Inside a machine's cabinet, two sheet-steel backplates carry the electrics and valves, up to about 30 kg on each, and this part holds them to the frame at one of two levels 500 mm apart. From the cabinet's middle, its supports are the front faces of five steel posts, 80 mm wide, at 0, ±690 and ±1,385 mm; the backplates, 2.66 mm thick with 9 mm holes, are fixed with M6 × 10 screws at ±107.5, ±687.5 and ±1,267.5 mm, and the frame's M5 earth screw goes in at +60. The yearly need is 240.

Both backplates hang in one plane, so a single straight bar across all five posts serves them better than separate brackets that would each need setting. It is 40 × 8 mm flat in S235, sawn to 2,770 mm, which ends it on the centres of the outer posts and leaves 40 mm there to weld.

The thickness follows from the screws. An M6 × 10 screw passes 2.66 mm of backplate and reaches 7.3 mm further, so 8 mm gives it full thread without touching the post behind the holes at ±687.5. No nuts are needed at the back, where nobody can reach.

Six M6 threads and one M5 for the earth are tapped right through before welding. Afterwards the posts shut the holes at ±687.5 from behind, and a tap that stops there leaves about 2 mm without full thread, where the screw needs 7.3 of the 8 mm. The backplates' 9 mm holes give each screw 1.5 mm all round for the weld's pull. The load is small: 300 N on six screws is 50 N each.

The part in FreeCAD (millimetres):

```python
"""Panel rail."""

import FreeCAD as App
import Part
from FreeCAD import Vector

AFT = Vector(0, 1, 0)


def both(half):
    return -half, half


BED_HALF = 1425
TUBE = 80
END_X = BED_HALF - TUBE / 2
PANEL_RAIL = (8, 40)
PAIR_X = both(687.5)
BACKPLATE_SCREW_X = (-580, 0, 580)
BED_EARTH_X = 60


def block(xs, ys, zs):
    """A box between three pairs of limits."""
    return Part.makeBox(abs(xs[1] - xs[0]), abs(ys[1] - ys[0]), abs(zs[1] - zs[0]),
                        Vector(min(xs), min(ys), min(zs)))


def holes(shape, points, way, d, depth):
    return shape.cut([Part.makeCylinder(d / 2, depth, p, way) for p in points])


rail = block(both(END_X), (-PANEL_RAIL[0], 0), both(PANEL_RAIL[1] / 2))
rail = holes(rail, [Vector(pair + x, -PANEL_RAIL[0], 0) for pair in PAIR_X for x in BACKPLATE_SCREW_X],
             AFT, 6, PANEL_RAIL[0])
rail = holes(rail, [Vector(BED_EARTH_X, -PANEL_RAIL[0], 0)], AFT, 5, PANEL_RAIL[0])

result = rail
Part.show(result)
```
